Needed: 400 a year of a short cross member for the frame of an electric transfer cart. It bridges the 620 mm from a lengthways main beam to the side member, directly under the deck, and hatch edges rest on it. Distances count from the main beam's face and from the deck's underside. Trays for batteries and controls hang on its upright face, which must be flat, by M10 bolts at 55, 165, 345 and 455 mm, all 60 mm down. Conduits of 32 mm outside diameter pass through at 235 and 582 mm, also 60 mm down. One pattern has to serve all four places, left and right, though not every place uses every hole. The deck puts up to 5 kN along it and the trays about 1 kN.

The trays need a flat upright face with access to the nuts behind it, which a channel gives and a closed tube doesn't. I take S235 channel, 120 x 60 x 6 mm, sawn to 620 mm and drilled in a jig.

The depth comes from the holes. At 120 mm they all lie on the centreline, 60 mm down, so the piece can be turned over and one pattern fits both sides of the cart. Bending is slight: 5,000 x 620 / 8 + 1,000 x 620 / 4 = 543 N m, which on 49.5 cm³ is 11 MPa.

The bolt holes are 11 mm. The conduit holes are 33 mm and stand 0.5 mm further out than the tubes, which then lie against one side for welding. The 60 mm flanges give the deck and hatches a broad seat.

The part in build123d (millimetres):

```python
"""Cross channel, drawn lying on its back.

x = 0 is the middle of its length, and the main beam's face is at x = -310. z = 0 is the upright face that the trays hang on.
The deck's underside is at y = 60 or y = -60, as either flange may be the upper one.
"""

from build123d import *

WIDTH = 1700
BAND_W = 40
SIDE = WIDTH / 2
INNER_X = SIDE - BAND_W
BEAM_W = 100
BEAM_X = 140
CHANNEL_H = 120
CHANNEL_W = 60
CHANNEL_T = 6
CHANNEL_START = BEAM_X + BEAM_W / 2
CHANNEL_L = INNER_X - CHANNEL_START
CONDUIT_D = 32
TUBE_PLAY = 1
SIGNAL_X = 772
POWER_X = 425
CLEAR = {3: 3.4, 4: 4.5, 5: 5.5, 6: 6.6, 8: 9, 10: 11, 12: 13.5}  # clearance holes by thread
TRAY_BOLTS = 110
CRADLE_X = 300
SHELF_X = 590
BOTH = (1, -1)
TRAY_BOLT_XS = [x + side * TRAY_BOLTS / 2 for x in (CRADLE_X, SHELF_X) for side in BOTH]


def channel_section(width, height, wall):
    with BuildSketch(Plane.YZ) as section:
        Rectangle(width, height, align=(Align.CENTER, Align.MIN))
        with Locations((0, wall)):
            Rectangle(width - 2 * wall, height, align=(Align.CENTER, Align.MIN), mode=Mode.SUBTRACT)
    return section.sketch


centre = CHANNEL_START + CHANNEL_L / 2
with BuildPart() as channel:
    extrude(channel_section(CHANNEL_H, CHANNEL_W, CHANNEL_T), CHANNEL_L / 2, both=True)
    with Locations(*[(x + TUBE_PLAY / 2 - centre, 0) for x in (SIGNAL_X, POWER_X)]):
        Hole((CONDUIT_D + TUBE_PLAY) / 2)
    with Locations(*[(x - centre, 0) for x in TRAY_BOLT_XS]):
        Hole(CLEAR[10] / 2)

result = channel.part
```
